A bench-top column oven, about 8 kg, needs a chassis that carries everything else in it; 200 a year. Positions in mm from the case's front lower left corner: x right, y back, z up.
- Cover: inside x 1.2–298.8, z below 97.8; 4 mm detent studs at y 106/404, z 12, both sides
- Plane y 54: fascia spacers M3 x 182/276, z 14/50; 5.8 mm pegs (14,22), (152,77); magnets (14,77), (152,22); tray M3 x 42/134, z 20; 12 mm tube way (64,49); 6 mm drain (63,19.5); grommets 16 mm (230,34), 8 mm (118,21.5)
- Plane y 450: C14 inlet (258,38), DE-9 (258,78), M6 socket (230,78), 60 mm fan (185,56)
- Underneath, M3: feet x 30/270, y 112/400; liner x 46/142, y 93/397; supply x 238, y 266/344; board x 195/285, y 97/207; guard x 285, y 394/416; M4 earth (205,420)
- Cooling air enters below

Everything hangs on three planes, so floor, front wall, rear wall and two side flanges are bent from one blank. That keeps the hole patterns in fixed relation and gives one earthed piece. The magnets need something to pull on, which rules out aluminium: it is 1.5 mm DC01 steel, cut by laser, bent and zinc plated. At 200 a year this needs no tooling.

The walls rise to z 97.8, just under the cover. The side flanges stand against the cover's inside and rise only to z 30, enough for the 4.2 mm stud holes at z 12 and low enough to leave the sides open. Each flange stops 4.5 mm short of its neighbour's outer face, so the corners don't collide in bending.

The 5.8 mm pegs get 6.3 mm holes. Holes of 4.2 mm take pressed-in nuts and standoffs, so most screws can be driven from one side. Twelve slots of 20 x 3 mm behind the front wall let in the air that the rear fan draws.

The model, in FreeCAD:

```python
"""Oven pan."""

import math

import FreeCAD as App
import Part
from FreeCAD import Vector

CLEAR = {3: 3.4, 4: 4.5}
DRAIN_D = 6
SKIN_T = 1.2
PAN_T = 1.5
CORNER = 4.5  # a flange stops this short of its neighbour's outer face
STANDOFF_HOLE = 4.2
NUT_HOLE = 4.2
BOARD_EDGE = 5
CASE_W = 300
CASE_D = 450
LOW = 99
FASCIA_D = 54
PAN_Z = 2
FLOOR = PAN_Z + PAN_T
BULKHEAD = FASCIA_D + PAN_T
FEET = [(x, y) for x in (30, 270) for y in (112, 400)]
TAB_SLITS = (88, 124, 386, 422)
SNAP_STUDS = [(sum(TAB_SLITS[k:k + 2]) / 2, 12) for k in (0, 2)]
SNAP_D = 4
KEY_BOARD_HOLES = [(x, z) for z in (14, 50) for x in (182, 276)]
POST_X = (14, 152)
POST_EDGE = 22
PEG_HOLE = 6.3
TRAY_SCREWS = [(42, 20), (134, 20)]
TRAY_GROMMET = (118, 21.5)
RIBBON_HOLE, GROMMET_D = (230, 34), 16
INLET_AT, SERIAL_AT, REMOTE_AT, FAN_X, FAN_Z = (258, 38), (258, 78), (230, 78), 185, 56
INLET_SCREWS = [(INLET_AT[0], INLET_AT[1] + z) for z in (-20, 20)]
SUPPLY_X, SUPPLY_Y, SUPPLY_SCREWS, EARTH_X, EARTH_BACK = 238, 305, (-39, 39), 205, 30
BOARD_AT, BOARD_SIZE = (190, 92), (100, 120)
LINER_LEGS = [(x, y) for x in (46, 142) for y in (93, 397)]
COLUMN_X = (52, 74)
OVEN_DRAIN = (sum(COLUMN_X) / 2, 104)
OVEN_DRAIN_Z = 19.5
OVEN_TUBES = (64, 49)
GUARD_SCREWS = [(285, y) for y in (394, 416)]
SMALL_GROMMET_D = 8
UP = Vector(0, 0, 1)
RIGHT = Vector(1, 0, 0)
BACK = Vector(0, 1, 0)
WAYS = {"X": RIGHT, "Y": BACK, "Z": UP}


def across(axis, at):
    """The placement across an axis. Its coordinates are (y, z) for X, (x, z) for Y and (x, y) for Z."""
    turn = {"X": App.Rotation(Vector(1, 1, 1), 120), "Y": App.Rotation(RIGHT, 90), "Z": App.Rotation()}[axis]
    return App.Placement(WAYS[axis] * at, turn)


def outline(*corners):
    """A polygon with square corners; a third number rounds that corner."""
    bends = []
    for k, c in enumerate(corners):
        point = Vector(c[0], c[1], 0)
        r = c[2] if len(c) > 2 else 0
        last, following = corners[k - 1], corners[(k + 1) % len(corners)]
        before = (Vector(last[0], last[1], 0) - point).normalize()
        after = (Vector(following[0], following[1], 0) - point).normalize()
        middle = point + (before + after) * (r * (1 - math.sqrt(0.5)))
        bends.append((r, point + before * r, middle, point + after * r))
    edges = []
    for (r, start, middle, end), following in zip(bends, bends[1:] + bends[:1]):
        if r:
            edges.append(Part.Arc(start, middle, end).toShape())
        edges.append(Part.LineSegment(end, following[1]).toShape())
    return Part.Face(Part.Wire(edges))


def pad(at, size, r):
    """A rectangle about its middle."""
    u0, u1 = at[0] - size[0] / 2, at[0] + size[0] / 2
    v0, v1 = at[1] - size[1] / 2, at[1] + size[1] / 2
    return outline((u0, v0, r), (u1, v0, r), (u1, v1, r), (u0, v1, r))


def slot(at, length, width, angle=0):
    r = width / 2
    u = length / 2 - r
    face = Part.Face(Part.Wire([
        Part.LineSegment(Vector(-u, -r, 0), Vector(u, -r, 0)).toShape(),
        Part.Arc(Vector(u, -r, 0), Vector(u + r, 0, 0), Vector(u, r, 0)).toShape(),
        Part.LineSegment(Vector(u, r, 0), Vector(-u, r, 0)).toShape(),
        Part.Arc(Vector(-u, r, 0), Vector(-u - r, 0, 0), Vector(-u, -r, 0)).toShape(),
    ]))
    face.rotate(Vector(0, 0, 0), UP, angle)
    face.translate(Vector(at[0], at[1], 0))
    return face


def square(side, at=(0, 0)):
    """Four points on a square."""
    return [(at[0] + u * side / 2, at[1] + v * side / 2) for u in (-1, 1) for v in (-1, 1)]


def shifted(points, u=0, v=0):
    return [(p[0] + u, p[1] + v) for p in points]


def folded(u0, u1, top, t):
    """The section of a sheet bent up at both ends, with an inner radius of one thickness."""
    return outline(
        (u0, top), (u0, PAN_Z, 2 * t), (u1, PAN_Z, 2 * t), (u1, top),
        (u1 - t, top), (u1 - t, PAN_Z + t, t), (u0 + t, PAN_Z + t, t), (u0 + t, top),
    )


def prism(face, axis, start, end):
    return face.transformed(across(axis, start).toMatrix()).extrude(WAYS[axis] * (end - start))


def holes(points, d, axis, start, end):
    place = across(axis, start)
    return [Part.makeCylinder(d / 2, end - start, place.multVec(Vector(u, v, 0)), WAYS[axis]) for u, v in points]


def board_holes(size):
    """At the corners."""
    return [(x, y) for x in (BOARD_EDGE, size[0] - BOARD_EDGE) for y in (BOARD_EDGE, size[1] - BOARD_EDGE)]


def supply_holes():
    """What every pan is pierced with for its feet, mains parts, fan and board."""
    wall, under = ("Y", CASE_D - PAN_T, CASE_D), ("Z", PAN_Z, FLOOR)
    cuts = [prism(pad(INLET_AT, (47.5, 27.5), 2), *wall)]
    cuts.append(prism(pad(SERIAL_AT, (20.5, 11.4), 1), *wall))  # D-sub shell E
    cuts.append(prism(slot(SERIAL_AT, 28.2, 3.2), *wall))
    cuts += holes([REMOTE_AT], 6.2, *wall)
    cuts += holes(INLET_SCREWS, NUT_HOLE, *wall)
    cuts += holes([(FAN_X, FAN_Z)], 57, *wall)
    cuts += holes(square(50, (FAN_X, FAN_Z)), CLEAR[4], *wall)
    cuts += holes(FEET, NUT_HOLE, *under)
    cuts += holes([(SUPPLY_X, SUPPLY_Y + y) for y in SUPPLY_SCREWS], CLEAR[3], *under)
    cuts += holes([(EARTH_X, CASE_D - EARTH_BACK)], 4, *under)
    cuts += holes(shifted(board_holes(BOARD_SIZE), *BOARD_AT), STANDOFF_HOLE, *under)
    return cuts


def peg_points(height):
    return [(POST_X[0], POST_EDGE), (POST_X[1], height - POST_EDGE)]


def case_pan(height, flange):
    """Floor, bulkhead, rear wall and side flanges in one blank."""
    left, right, top = SKIN_T, CASE_W - SKIN_T, height - SKIN_T
    sides = prism(folded(left, right, flange, PAN_T), "Y", FASCIA_D + CORNER, CASE_D - CORNER)
    walls = prism(folded(FASCIA_D, CASE_D, top, PAN_T), "X", left + CORNER, right - CORNER)
    cuts = supply_holes()
    cuts += holes(KEY_BOARD_HOLES, CLEAR[3], "Y", FASCIA_D, BULKHEAD)
    cuts += holes([RIBBON_HOLE], GROMMET_D, "Y", FASCIA_D, BULKHEAD)
    cuts += holes(peg_points(height), PEG_HOLE, "Y", FASCIA_D, BULKHEAD)
    cuts += holes(TRAY_SCREWS, NUT_HOLE, "Y", FASCIA_D, BULKHEAD)
    cuts += holes([TRAY_GROMMET], SMALL_GROMMET_D, "Y", FASCIA_D, BULKHEAD)
    cuts += [prism(slot((196 + 8 * k, 74), 20, 3, 90), "Z", PAN_Z, FLOOR) for k in range(12)]  # air inlet
    return sides.fuse(walls).removeSplitter().cut(cuts)


p = case_pan(LOW, 30)
cuts = holes([OVEN_TUBES], 12, "Y", FASCIA_D, BULKHEAD)
cuts += holes([(OVEN_DRAIN[0], OVEN_DRAIN_Z)], DRAIN_D + 2, "Y", FASCIA_D, BULKHEAD)
cuts += holes(SNAP_STUDS, SNAP_D + 0.2, "X", 0, CASE_W)
cuts += holes(LINER_LEGS + GUARD_SCREWS, CLEAR[3], "Z", PAN_Z, FLOOR)

result = p.cut(cuts)
Part.show(result)
```
